This shaft joins motor and propeller in an underwater thruster that runs at 4,000 rpm with 0.12 N m, and 0.2 N m at peak. From its dry end, it carries a 684 bearing (bore 4, width 4 mm) at 0 to 4 mm, a bonded rotor of 5 mm bore at 6 to 38 mm, and a 685 bearing (bore 5, width 5 mm) at 45 to 50 mm. Two lip seals for a 4 mm shaft run at 67 to 71 and 75.5 to 79.5 mm. The propeller hub fills 81 to 95 mm and is driven by a 1.5 mm cross pin at 83 mm, with a 5 mm high M4 lock nut behind it. The 685 goes on from the propeller end and must not scratch the seals' track. Salt water reaches the outer end. Annual quantity: 240.

Salt water at the outer end calls for 316 stainless, turned, with the journals and seal track ground. It is soft for a seal track, so the shaft is replaced along with its seals. That takes a whole new motor cartridge: end shield, stator and nose are bonded together round the shaft, and its 14 mm rotor cannot pass the bearing seats at either end.

The diameters follow the order of assembly. The seal track is 4 mm, so the 5 mm bearing passes over it without touching. Between bearing and seals the shaft is 4.8 mm, then tapers to 4 mm over 1 mm.

A 6 mm collar, 7 mm long, separates rotor and 685 bearing and gives both a shoulder. The rotor's seat is 4.97 mm, which leaves a film for adhesive. The weakest section is at the 1.55 mm pin hole: 0.2 N m gives about 24 MPa there. The end stays 4 mm for the M4 thread, and at 102 mm overall it stands 2 mm past the nut.

The model, in CadQuery:

```python
"""Thruster shaft. X runs toward the propeller; the dry end, from which the brief measures, is at x = -26."""

import cadquery as cq

SHAFT_D = 4
BEARING_WIDTH = 4
JOURNAL_D = 5
NOSE_BEARING_WIDTH = 5
NOSE_BEARING_X = 19
SHIELD_END = -22
ROTOR_BORE = 5
ROTOR_END = 12
ROTOR_SEAT = ROTOR_BORE - 0.03
COLLAR_D = 6
NOSE_SHOULDER = NOSE_BEARING_X + NOSE_BEARING_WIDTH
SEAL_X = 41
DRIVE_PIN_X = 57
DRIVE_PIN_D = 1.5
SHAFT_END = 76
SEAL_TRACK_X = SEAL_X - 2
SHAFT_START = SHIELD_END - BEARING_WIDTH

# The (x, diameter) points of the turned face. Its proud corners are chamfered.
SHAFT_OUT = [
    (SHAFT_START, SHAFT_D - 0.6),
    (SHAFT_START + 0.3, SHAFT_D),
    (SHIELD_END, SHAFT_D),
    (SHIELD_END, ROTOR_SEAT - 0.4),
    (SHIELD_END + 0.2, ROTOR_SEAT),
    (ROTOR_END, ROTOR_SEAT),
    (ROTOR_END, COLLAR_D - 0.6),
    (ROTOR_END + 0.3, COLLAR_D),
    (NOSE_BEARING_X - 0.2, COLLAR_D),
    (NOSE_BEARING_X, COLLAR_D - 0.4),
    (NOSE_BEARING_X, JOURNAL_D),
    (NOSE_SHOULDER, JOURNAL_D),
    (NOSE_SHOULDER + 0.5, JOURNAL_D - 0.2),
    (SEAL_TRACK_X - 1, JOURNAL_D - 0.2),
    (SEAL_TRACK_X, SHAFT_D),
    (SHAFT_END - 0.3, SHAFT_D),
    (SHAFT_END, SHAFT_D - 0.6),
]

shaft = (
    cq.Workplane("XY")
    .polyline([(SHAFT_START, 0)] + [(x, d / 2) for x, d in SHAFT_OUT] + [(SHAFT_END, 0)])
    .close()
    .revolve(360, (0, 0, 0), (1, 0, 0))
)

pin_hole = (
    cq.Workplane("XZ", origin=(DRIVE_PIN_X, 0, 0))
    .circle((DRIVE_PIN_D + 0.05) / 2)
    .extrude(SHAFT_D, both=True)
)

result = shaft.cut(pin_hole)
```
